- A drone's camera gimbal hangs from this plate, which floats on rubber balls.
- Datum: plate centre on the pan axis, mm.
- Balls above and below at (±101.1, ±101.1), with necks for 14 mm holes in a 3 mm plate.
- Below: the pan motor in a housing 116 in diameter. M4 screws on a 52 circle, at 0°, 90°, 180° and 270°; M3 stop post at (49.5, 0); motor lead, 3.5 thick, through the housing's 8 mm hole at (24, −24).
- Camera leads pass down the centre through a 14 mm motor bore.
- Above: a computer, 62 × 150, at (−73, 0), M3 at (−73, ±60); a driver, 64 × 56, at (−2, −72), M3 at (−22, −72) and (18, −72).
- Hanging weight 25 N; up to 4 g.
- 100 a year, outdoors.

The balls fix the thickness at 3 mm, so the question is whether a light sheet is strong enough. At 4 g the load is 100 N. Two corners carry half of it at 101 mm from the centre line, which is 5.1 N m. Across the weaker line, 163 mm of material remains between the openings, so the stress is about 21 MPa. Phenolic laminate bears that, and routing makes every opening in one setting.

The plate is 226 mm square. Its corner radius of 12 mm is nearly concentric with the 14 mm ball holes and leaves about 5 mm of material round them.

A 16 mm eye in the centre clears the motor's bore, so the leads don't rub on the laminate. Two openings of 34 × 34 mm lie outside the motor housing and both electronic units. M4 holes are 4.5 mm and M3 holes 3.4 mm.

The part in OpenSCAD (millimetres):

```openscad
// Gimbal plate.

$fn = 96;

HEADING = 45;
PLATE_T = 3;
M3_CLEAR = 3.4;
M4_CLEAR = 4.5;
MOUNT_PLATE_W = 226;
MOUNT_EYE_D = 16;
POST_R = 143;
ISOLATOR = [22, 14, 16.5];
COMPUTER_AT = [-73, 0];
COMPUTER_SCREW_V = 60;
DRIVER_AT = [-2, -72];
DRIVER_SCREW_U = 20;
PAN_PCD = 52;
PAN_LEAD_AT = [34, 0];
PAN_LEAD_D = 8;
PAN_STOP_R = 49.5;
eps = 0.01;

function polar(r, angle) = [r * cos(angle), r * sin(angle)];

function ring(d, count = 4, start = 45) =
    [for (k = [0 : count - 1]) polar(d / 2, start + 360 * k / count)];

PAN_POST_AT = polar(PAN_STOP_R, HEADING);
UNIT_SCREWS = [
    for (s = [-1, 1]) [COMPUTER_AT[0], s * COMPUTER_SCREW_V],
    for (s = [-1, 1]) [DRIVER_AT[0] + s * DRIVER_SCREW_U, DRIVER_AT[1]]
];

module rounded_square(w, r) {
    offset(r = r) square(w - 2 * r, center = true);
}

module holes(d, places) {
    for (p = places)
        translate([p[0], p[1], -eps]) cylinder(d = d, h = PLATE_T + 2 * eps);
}

module plate() {
    difference() {
        linear_extrude(PLATE_T) rounded_square(MOUNT_PLATE_W, 12);

        holes(MOUNT_EYE_D, [[0, 0]]);
        for (p = [[78, 0], [0, 78]])
            translate([p[0], p[1], -eps])
                linear_extrude(PLATE_T + 2 * eps) rounded_square(34, 8);

        holes(ISOLATOR[1], ring(2 * POST_R));
        holes(M3_CLEAR, UNIT_SCREWS);
        holes(M4_CLEAR, ring(PAN_PCD, start = 0));
        rotate(-HEADING) {
            holes(M3_CLEAR, [PAN_POST_AT]);
            holes(PAN_LEAD_D, [PAN_LEAD_AT]);
        }
    }
}

plate();
```
